- Start and stop button of a robot vacuum, pressed by a finger or through a loose key in the closed lid.
- Datum: the circuit board's top; x across, centred on the switch.
- Switch: body 6 x 6 mm, top at z 3.5; 3.5 mm plunger, top at z 5, clicks after 0.25 mm at 1.6 N. It must survive a hard push.
- Board is propped from below at x = ±12.25 mm.
- Opening in the deck: 26.8 x 25.2 mm, corners 3.9 mm, from z 5.5 to 7.9. The button must not come out through it.
- The key can follow down to z 7.85.
- Two lamps on the board, at x = ±6.5 mm, shine through a window sheet, 20 x 18.5 x 1 mm, glued on top.
- 200,000 a year.

A thumb can push far harder than 1.6 N, so the main question is where that force goes. Two legs, 1.5 x 4 mm, stand at x = ±12.25 mm, over the board's props, and end 0.6 mm above the board. The switch clicks after 0.25 mm. If a hard push drives it 0.35 mm further, the legs are to land and take the rest; whether the switch survives that is to be tested. That margin covers scatter in the switch's height.

The plunger's socket must not reach the switch's body before the legs land. It ends at z 4.3, 0.8 mm above the body, so the legs land with 0.2 mm to spare, and it still holds 0.7 mm of the plunger. A socket 0.25 mm longer would grip more, but would strike the body 0.05 mm before they land.

- The cap is 26 x 24.4 mm, with 0.4 mm of play in the opening, and its top stands at z 8.6. With the legs down it is at 8.0, still above the key's lowest point.
- A flange of 28.6 x 27 mm under the deck keeps it in.
- A socket of 3.46 mm grips the plunger, so the button needs no guides or return spring.
- The top has a recess for the window sheet, and two openings of 4 x 13 mm above the lamps.

It is moulded in ABS, gated on the flange, out of sight.

The model, in build123d:

```python
"""Button. Two legs, over the board's props, are to land on the board after even the lowest switch has clicked.
Here z is counted from the floor under the robot; the board's top, the brief's datum, is at 54.7."""

import math
from build123d import *

THIN = 1.5
DRAFT = 1
FINE = 0.7
GRIP = 0.02
BUTTON_SIZE = (26, 24.4, 3.5)
BUTTON_TOP = 63.3
BUTTON_FLANGE_Z = (58.5, 59.6)
BUTTON_STOP = 0.6
BUTTON_LEG = (THIN, 4)
LENS_SIZE, LENS_T, LAMP_X = (20, 18.5, 0.8), 1, 6.5
BOARD_Z = 53.5
BOARD_T = 1.2
BOARD_TOP = BOARD_Z + BOARD_T
TACT_H = 5
TACT_D = 3.5


def both_sides(side, *middle):
    """The arcs of one side, those on the centre line, and the mirrored side."""
    return [*side, *middle, *[(-x, y, r) for x, y, r in reversed(side)]]


def mirrored(x, y):
    return [(x, y), (-x, y)]


def polar(r, angle):
    return r * math.cos(math.radians(angle)), r * math.sin(math.radians(angle))


def outline(arcs, grow=0):
    """The face inside a belt that runs anticlockwise round arcs (x, y, radius); a negative radius is a hollow."""
    rounds = [(Vector(x, y), r + grow) for x, y, r in arcs]
    pairs = list(zip(rounds, rounds[1:] + rounds[:1]))
    normals = [math.degrees(math.atan2((b - a).Y, (b - a).X) - math.acos((p - q) / (b - a).length)) for (a, p), (b, q) in pairs]
    edges = []
    for ((a, p), (b, q)), arrive, leave in zip(pairs, normals, normals[1:] + normals[:1]):
        sweep = (leave - arrive) % 360 - 360 * (q < 0)
        arc = [b + Vector(polar(q, arrive + sweep * t)) for t in (0, 0.5, 1)]
        edges += [Edge.make_line(a + Vector(polar(p, arrive)), arc[0]), Edge.make_three_point_arc(*arc)]
    return Face(Wire(edges))


def rounded(w, l, r, grow=0):
    x, y = w / 2 - r, l / 2 - r
    return outline(both_sides([(x, -y, r), (x, y, r)]), grow) if r else Face.make_rect(w + 2 * grow, l + 2 * grow)


def at_height(shapes, z):
    return shapes.filter_by_position(Axis.Z, z - 0.01, z + 0.01)


def prism(face, z0, z1, draft=DRAFT, mode=Mode.ADD, corner=0):
    """Extrudes a face from z0 to z1, at each current location; it narrows toward z1 by the draft, and corner rounds its edge there."""
    solid = Solid.extrude(Pos(0, 0, z0) * face, (0, 0, z1 - z0))
    if draft:
        solid = solid.draft([f for f in solid.faces() if abs(f.normal_at().Z) < 0.5], Plane((0, 0, z0), z_dir=(0, 0, z1 - z0)), draft)
    add(solid.fillet(corner, at_height(solid.edges(), z1)) if corner else solid, mode=mode)


def pocket(face, z0, z1, draft=DRAFT, corner=0):
    prism(face, z0, z1, draft, Mode.SUBTRACT, corner)


def boss(d, z0, z1, draft=DRAFT, mode=Mode.ADD, corner=0):
    prism(Face(Wire.make_circle(d / 2)), z0, z1, draft, mode, corner)


def hole(d, z0, z1, draft=0, corner=0):
    boss(d, z0, z1, draft, Mode.SUBTRACT, corner)


BUTTON_LEGS = mirrored((BUTTON_SIZE[0] - THIN) / 2, 0)

(foot, flange), plunger, seat = BUTTON_FLANGE_Z, BOARD_TOP + TACT_H, BUTTON_TOP - LENS_T
with BuildPart() as button:
    prism(rounded(*BUTTON_SIZE), flange, BUTTON_TOP, FINE)
    fillet(button.edges().group_by(Axis.Z)[-1], 0.7)
    prism(rounded(*BUTTON_SIZE, 1.3), flange, foot, 0)
    pocket(rounded(*BUTTON_SIZE, -THIN), foot, seat - 1.2, FINE)
    pocket(rounded(*LENS_SIZE, 0.1), BUTTON_TOP, seat, 0)
    with Locations(*mirrored(LAMP_X, 0)):  # the lamps shine through these
        pocket(rounded(4, 13, 1), seat, seat - 1.2, 0)
    boss(TACT_D + 2.4, seat - 1.2, plunger - 0.7, 0)  # short enough that the legs land before it meets the switch's body
    hole(TACT_D - 2 * GRIP, plunger - 0.7, plunger)
    with Locations(*BUTTON_LEGS):
        prism(rounded(*BUTTON_LEG, 0), foot, BOARD_TOP + BUTTON_STOP)

result = button.part
```
